Buoyancy foam in a submersible pushes upward. On each side of the craft a horizontal plate holds one block down and ties the side strip of the fairing to the frame. The two sides are mirror images.

Coordinates: x from the centre line, y forward.

- Top face level with the ribs' feet. A rib 10 mm thick and 100 mm high stands on it at x = 850, over its whole length.
- Ends butt a cross frame at y = −110 and the next deck plate at y = −1470.
- The outer edge meets the side strip's inner face, through (1432, −110), (1413, −700), (1380, −1060), (1322, −1420) and (1310, −1470).
- Keep inboard of x = 750 free for cables.
- Two M12 tie bolts come down through the foam at (900, −500) and (900, −1100). Together they pull up with at most 6.8 kN.
- Immersed in sea water; neighbours are welded 316.
- Four a year.

The foam's pull comes in at two bolts close to the rib, so the rib does the bending and the plate only has to pass the load across 50 mm. An 8 mm plate of 316 is enough for that, cut to outline and welded along both ends and the side strip.

The inner edge is straight at x = 780, which leaves the rib 65 mm of plate inboard to be welded to. The outer edge follows the strip's bends but stands 0.08 mm back, so it drops in clear of their radii.

The bolt holes are 13.5 mm, each for an M12 weld nut underneath, so the bolts can be driven from above when nobody can reach below. Three 220 mm holes along x = 1130 take out about 7 kg. They leave 100 mm or more of plate toward the strip.

There is nothing handed in a flat plate: the port one is the same piece turned over, so one cutting file serves both sides.

The part in FreeCAD (millimetres):

```python
"""Aft shelf."""

import FreeCAD as App
import Part
from FreeCAD import Vector

Y = Vector(0, 1, 0)
CLEAR = {3: 3.4, 6: 6.6, 8: 9, 10: 11, 12: 13.5, 16: 17.5, 20: 22}  # ISO 273 clearance holes

WALL = 15
HULL = [  # station, half width, crown, keel; straight from station to station
    (3235, 12, 2068, 1932), (3222, 110, 2132, 1868), (3175, 280, 2228, 1770), (3085, 495, 2348, 1650), (2950, 720, 2486, 1510), (2800, 910, 2607, 1370),
    (2600, 1100, 2742, 1165), (2400, 1238, 2850, 945), (2200, 1340, 2934, 735), (2000, 1409, 2995, 555), (1800, 1452, 3034, 415), (1600, 1470, 3050, 335),
    (330, 1470, 3050, 300), (-700, 1436, 2980, 345), (-1060, 1403, 2934, 400), (-1420, 1345, 2880, 485), (-1700, 1282, 2833, 580), (-1950, 1208, 2785, 690),
    (-2200, 1118, 2729, 825), (-2450, 1008, 2662, 985), (-2700, 865, 2578, 1170), (-2900, 712, 2490, 1340), (-3060, 545, 2398, 1500), (-3135, 426, 2328, 1610),
    (-3195, 285, 2240, 1730), (-3220, 200, 2185, 1800), (-3240, 60, 2098, 1900)]
STRAP_THICK = 8
PLATE, SHELF = 15, 8
MAIN_CRADLE = -95
AFT_CRADLE = -1470
FOAM_BOLTS = {"middle": [(900, -500), (900, -1100)]}


def holes(shape, points, d):
    return shape.cut([Part.makeCylinder(d / 2, SHELF + 2, Vector(x, y, -1)) for x, y in points])


def rim(row):
    """The point of a section on the belt, in plan."""
    return Vector(row[1], row[0], 0)


def normal_of(run):
    return Vector(1, -run.x / run.y, 0).normalize()


def skin_point(k, out):
    point = rim(HULL[k])
    if k in (0, len(HULL) - 1):
        return point + Y * (out if k == 0 else -out)
    fore, aft = (normal_of(rim(HULL[j]) - point) for j in (k - 1, k + 1))
    return point + (fore + aft) * (out / (1 + fore.dot(aft)))


def waterline(out, fore, aft):
    """The belt's starboard outline in plan, grown by out, from fore to aft."""
    line = [skin_point(k, out) for k in range(len(HULL))]

    def cut(y):
        return next(Vector(a.x + (b.x - a.x) * (y - a.y) / (b.y - a.y), y, 0) for a, b in zip(line, line[1:]) if b.y <= y <= a.y)

    return [cut(fore), *(p for p in line if aft < p.y < fore), cut(aft)]


def shelf_edge(fore, aft):
    """Lies against the strap, clear of the radii of its bends."""
    return waterline(-WALL - STRAP_THICK - 0.08, fore, aft)


outline = shelf_edge(MAIN_CRADLE - PLATE, AFT_CRADLE) + [Vector(780, AFT_CRADLE, 0), Vector(780, MAIN_CRADLE - PLATE, 0)]
plate = Part.Face(Part.makePolygon(outline + outline[:1])).extrude(Vector(0, 0, SHELF))
plate = holes(plate, FOAM_BOLTS["middle"], CLEAR[12])
plate = holes(plate, [(1130, y) for y in (-300, -800, -1270)], 220)

result = plate
Part.show(result)
```
